- Houses a circuit board and the cable entry behind a robot's base.
- Datum: middle of the foot of the base's rear wall; x across, y up, z out. Sizes in mm.
- Wall: M8 threads at x ±72, y 70 and 160. The same screws hold a cable frame inside the box, x ±86, y 56 to 174, 10 thick. Its leads pass within x ±46, y 66 to 136, and include the motors' 400 V supply.
- Board: 160 × 80, centred at y 228, held at x 0 and ±74, y 194 and 262, with its underside at z 8.
- Lid: 288 between its side walls. Its gasket plane lies 205 out at y 46 and 138 out at y 284. M5 screws enter from both sides at y 79, z 180 and y 243, z 134. It is opened for service.
- Iron dust and coolant mist, IP65.
- 2,000 a year.

The box is one blank of 3 mm 5052-H32, laser cut, folded and powder coated. At 2,000 a year this avoids a mould, and the alloy folds well.

The back is 287 × 238 mm with four walls folded out. The lid is 288 mm between its walls, and a box of the same width would not fit: some 0.08 mm of powder on each side would make it 0.16 mm too wide. At 287 mm there is 0.5 mm on each side, or 0.34 mm once box and lid are both coated. The side walls taper from 205 to 138 mm to follow the lid. The top and bottom walls are cut square, so they are 138.4 and 204.6 mm high: the middle of each 3 mm edge then lies on the sloping gasket plane. The folded corners stay open at their seams and must be caulked for IP65.

A 104 × 88 mm port passes the leads, and the larger cable frame covers its edge. Four 9 mm holes take the M8 screws.

A 3 mm wall gives an M5 thread fewer than four turns, too few for a lid that is often opened. The side holes are therefore 6.4 mm, for pressed-in nuts. Six 4.2 mm holes take pressed standoffs for the board.

The box holds 400 V leads, and its powder coat insulates it from the base: without an earth terminal, a chafed lead could make it live. A 6 mm hole in the back at x 115, y 115, beside the cable frame, therefore takes a pressed M6 earth stud. The stud and the metal round it are kept free of powder, and it is wired to the robot's earth with 4 mm² copper.

The model, in CadQuery:

```python
"""Connector box."""

import math
import cadquery as cq

CLEAR = {8: 9}
SHEET_T, BEND_R, RELIEF, CLINCH_HOLE, STANDOFF_HOLE, EARTH_HOLE = 3, 4, 2, 6.4, 4.2, 6

FOOT_UNDER = 10
BASE_PORT_HALF, BASE_PORT_TOP = 52, 160
BOX_SCREWS = [(x, y) for x in (-72, 72) for y in (70, 160)]
BOX_HALF, BOX_BOTTOM, BOX_TOP, BOX_DEPTHS = 143.5, 46, 284, (205, 138)  # the lid is 288 between its walls, and both are powder coated
BOX_SLOPE = math.degrees(math.atan2(BOX_DEPTHS[0] - BOX_DEPTHS[1], BOX_TOP - BOX_BOTTOM))
BOARD_HOLES = [(x, y) for x in (-74, 0, 74) for y in (-34, 34)]
BOARD_Y = 228
BOX_MIDDLE = (BOX_BOTTOM + BOX_TOP) / 2
BOX_STANDOFFS = [(x, BOARD_Y + y) for x, y in BOARD_HOLES]
EARTH_STUD = (115, 115)  # a pressed M6 stud; it and the metal round it are kept free of powder
LID_SCREWS, LID_SCREW_DROP, LID_GAP = (-85, 85), 22, 4.3
LID = (
    cq.Location((0, BOX_MIDDLE, sum(BOX_DEPTHS) / 2))
    * cq.Location((0, 0, 0), (1, 0, 0), 180 - BOX_SLOPE)
    * cq.Location((0, 0, -SHEET_T - LID_GAP))
)  # z runs into the box
BOX_NUTS = [(LID * cq.Location((0, y, LID_SCREW_DROP))).toTuple()[0] for y in LID_SCREWS]

FOOT = BEND_R + SHEET_T  # the height and depth of a bend


def flange(half, heights):
    """A wall and its bend, along x from the middle of its edge, with its outside at y = 0."""
    end = half - FOOT - RELIEF
    ear = half - FOOT + BEND_R - 0.5
    middle, rise = sum(heights) / 2, (heights[1] - heights[0]) * ear / 2 / half
    wall = (
        cq.Workplane("XZ")
        .polyline([
            (-end, FOOT), (end, FOOT), (end, FOOT + SHEET_T), (ear, FOOT + SHEET_T),
            (ear, middle + rise), (-ear, middle - rise),
            (-ear, FOOT + SHEET_T), (-end, FOOT + SHEET_T),
        ])
        .close()
        .extrude(-SHEET_T)
    )
    outer, inner = (FOOT - r * math.sqrt(0.5) for r in (FOOT, BEND_R))
    bend = (
        cq.Workplane("YZ")
        .moveTo(0, FOOT)
        .threePointArc((outer, outer), (FOOT, 0))
        .lineTo(FOOT, SHEET_T)
        .threePointArc((inner, inner), (SHEET_T, FOOT))
        .close()
        .extrude(end, both=True)
    )
    return wall.union(bend)


# the flat bottom, with its port and holes
port_bottom, port_top = BOX_BOTTOM + 16, BASE_PORT_TOP - FOOT_UNDER
port = (
    cq.Workplane("XY", origin=(0, (port_bottom + port_top) / 2, 0))
    .rect(2 * BASE_PORT_HALF, port_top - port_bottom)
    .extrude(SHEET_T)
    .edges("|Z")
    .fillet(12)
)
piece = (
    cq.Workplane("XY", origin=(0, BOX_MIDDLE, 0))
    .rect(2 * (BOX_HALF - FOOT), BOX_TOP - BOX_BOTTOM - 2 * FOOT)
    .extrude(SHEET_T)
    .cut(port)
)
for d, points in ((CLEAR[8], BOX_SCREWS), (STANDOFF_HOLE, BOX_STANDOFFS), (EARTH_HOLE, [EARTH_STUD])):
    piece = piece.cut(cq.Workplane("XY").pushPoints(points).circle(d / 2).extrude(SHEET_T))

# the four walls
half_depth = (BOX_TOP - BOX_BOTTOM) / 2
for half, heights, angle, middle in (
    (half_depth, BOX_DEPTHS, 90, (BOX_HALF, BOX_MIDDLE, 0)),
    (half_depth, BOX_DEPTHS[::-1], 270, (-BOX_HALF, BOX_MIDDLE, 0)),
    (BOX_HALF, (BOX_DEPTHS[1] + 0.4,) * 2, 180, (0, BOX_TOP, 0)),
    (BOX_HALF, (BOX_DEPTHS[0] - 0.4,) * 2, 0, (0, BOX_BOTTOM, 0)),
):
    piece = piece.union(flange(half, heights).rotate((0, 0, 0), (0, 0, 1), angle).translate(middle))

# the clinch nuts' holes, through both side walls
nut_holes = (
    cq.Workplane("YZ")
    .pushPoints([(y, z) for _, y, z in BOX_NUTS])
    .circle(CLINCH_HOLE / 2)
    .extrude(BOX_HALF + 1, both=True)
)

result = piece.cut(nut_holes)
```
